Design the left side cover of a truck's body, 300 a year. Datum: x from the heel wall (minus is forward), y outward from the centreline, z from the floor.

The outer skin is at y = 370, from z = 82 up to 557; the shoulder then slopes inward toward (y 265, z 590). The nose cover ends at x = -240. The deck covers everything above z = 496 forward of x = -165, with its lower rear corner cut at 45 degrees. An inner wall stands at y = 272, and the mast's socket begins at x = -66.

The lift's wings slide outside the cover at y = 372. Their front edge moves between x = -110 and -95, and no gap may open along that edge. Their top is at z = 550 when down.

M5 threads: (-215, 375), (-222, 96), (-132, 96). Buttons, 22 mm: (-155, 483), (-155, 433). Opening, 16 mm: (-163, 398). A 3 mm steel tab that takes the deck's screw is welded to the inside, from x = -162 to -134 and from z = 529 up. A scanner looks out at z = 130 to 180, forward of x = -145.

One sheet can cover both the side and the shoulder. I use 2 mm DC01, cut flat by laser with all its openings, then bent once along z = 557. The bend needs no special tool and stiffens the top edge. The deck's tab is then welded in, and powder coat follows.

The edges follow the neighbours. The front edge is 1 mm from the nose cover. The shoulder's outer face stops at y = 273.6, and its rear end at x = -68, 2 mm from the mast's socket. The sheet's edge is square to the slope, so its lower corner reaches 0.6 mm further in, to y = 273, which leaves 1 mm to the inner wall. With the outer face at y = 273 only 0.4 mm would be left, and the cover might touch the wall. Below z = 532 the rear edge is at x = -88, so the wings overlap it by 22 mm at both ends of the lift and by 7 mm halfway, with 2 mm between the faces. The upper front is cut away for the deck, with a 45 degree corner to match.

The scanner's slot is open to the front edge, so the view continues into the nose. Screw holes are 6 mm for M5, which lets the cover be aligned. Button holes are 22.3 mm.

CAD program (build123d, mm):

```python
"""Left panel. It lies at negative y: outward is -y here."""

import math
from build123d import *

CLEAR = {3: 3.4, 4: 4.5, 5: 5.5, 6: 6.6, 8: 9, 10: 11}  # clearance holes, ISO 273
BUTTON_HOLE = 22.3
HALF = 370
SKIN = 2
SKIN_LOW = 82
SKIN_TOP = 496
SEAM = -240
PANEL_REAR = -88  # the wings lap the side panels over the whole lift
COVER_TOP = SKIN_TOP - 0.5
SLOT_LOW = 130
SLOT_TOP = 180
SLOT_REAR = -145
DECK_TOP = 590
DECK_REAR = -165
SHOULDER_Y, SHOULDER_LOW = 265, 557
HUMP_TOP = 600
SIDE_BUTTON_X = -155
SIDE_BUTTON_Z = (483, 433)
VENT_AT = (-207, 448)
SPEAKER_HOLES = 76
RAIL_SCREW_Z, RAIL_SCREW_X, PLATE_SCREW_X, COVER_HOLE = 96, (-222, -132), -215, 6
LIFT = 120
HEEL_PIN, LINK_RISE, LEVER_RUN = (-48, 50), 288, 115
FRAME_PIN = (HEEL_PIN[0] - LEVER_RUN, HEEL_PIN[1] + LIFT / 2)
LINK_HEEL, LINK_FRAME = [(x, z + LINK_RISE) for x, z in (HEEL_PIN, FRAME_PIN)]
PLATE_LOW = 369
PLATE_T = 12
BAY_Y = 264
BAY_T = 8
MAST_AT = (-42, -317)
MAST_D = 40


def polar(r, degrees, about=(0, 0)):
    return about[0] + r * math.cos(math.radians(degrees)), about[1] + r * math.sin(math.radians(degrees))


def heading(a, b):
    return math.degrees(math.atan2(b[1] - a[1], b[0] - a[0]))


SHOULDER_SLOPE = (DECK_TOP - SHOULDER_LOW) / (HALF - SHOULDER_Y)


def outline(*corners):
    """A face through corners (u, v), or (u, v, radius) where they are rounded."""
    with BuildSketch(mode=Mode.PRIVATE) as face:
        points = [c[:2] for c in corners]
        anticlockwise = sum(a[0] * b[1] - a[1] * b[0] for a, b in zip(points, points[1:] + points[:1])) > 0
        Polygon(*(points if anticlockwise else points[::-1]), align=None)
        for u, v, r in (c for c in corners if len(c) > 2):
            fillet(face.vertices().sort_by_distance((u, v, 0))[0], r)
    return face.sketch


def bent(points, t, r):
    """The section of a bent sheet: it lies to the left of the points, t thick, with inside radius r."""
    ways = [heading(a, b) for a, b in zip(points, points[1:])]
    near, far = [points[0]], [polar(t, ways[0] + 90, points[0])]
    for p, a, b in zip(points[1:], ways, ways[1:]):
        turn = (b - a + 180) % 360 - 180
        near.append((*p, r + t * (turn > 0)))
        far.append((*polar(t / math.cos(math.radians(turn / 2)), a + turn / 2 + 90, p), r + t * (turn < 0)))
    return outline(*near, points[-1], polar(t, ways[-1] + 90, points[-1]), *far[::-1])


def discs(*groups):
    """Circles in groups of (diameter, centres)."""
    with BuildSketch(mode=Mode.PRIVATE) as face:
        for d, centres in groups:
            with Locations(*centres):
                Circle(d / 2)
    return face.sketch


def window(u0, u1, v0, v1, r=0):
    return outline(*[(u, v, r) if r else (u, v) for u, v in ((u0, v0), (u1, v0), (u1, v1), (u0, v1))])


def side_panel(shoulder_rear, vents):
    """The right side's panel, with the sloping shoulder bent over from it."""
    inner = BAY_Y + BAY_T + 1.6  # the sheet's end is square to the slope: its lower corner reaches 0.6 further in, 1 from the bay wall
    section = bent([(HALF, SKIN_LOW), (HALF, SHOULDER_LOW), (inner, SHOULDER_LOW + (HALF - inner) * SHOULDER_SLOPE)], SKIN, SKIN)
    front = DECK_REAR + 1
    with BuildPart() as panel:
        extrude(Plane.YZ.offset(SEAM + 1) * section, shoulder_rear - SEAM - 1)
        with BuildSketch(Plane.XZ):
            add(outline((SEAM, COVER_TOP), (front - 20, COVER_TOP), (front, COVER_TOP + 20), (front, HUMP_TOP), (SEAM, HUMP_TOP)))
            add(window(PANEL_REAR, 10, 0, SHOULDER_LOW - 25, 5))
            add(window(SEAM - 10, SLOT_REAR, SLOT_LOW, SLOT_TOP, 4))
            add(discs((BUTTON_HOLE, [(SIDE_BUTTON_X, z) for z in SIDE_BUTTON_Z]), (16, [LINK_FRAME])))
            add(discs((COVER_HOLE, [(PLATE_SCREW_X, PLATE_LOW + PLATE_T / 2), *[(x, RAIL_SCREW_Z) for x in RAIL_SCREW_X]])))
            if vents:
                with Locations(VENT_AT):
                    with GridLocations(0, 13, 1, 5):
                        SlotOverall(46, 5)
                    with GridLocations(0, SPEAKER_HOLES, 1, 2):
                        Circle(CLEAR[4] / 2)
        extrude(amount=-HALF - 1, mode=Mode.SUBTRACT)
    return panel.part


result = mirror(side_panel(MAST_AT[0] - MAST_D / 2 - 6, False), Plane.XZ)
```
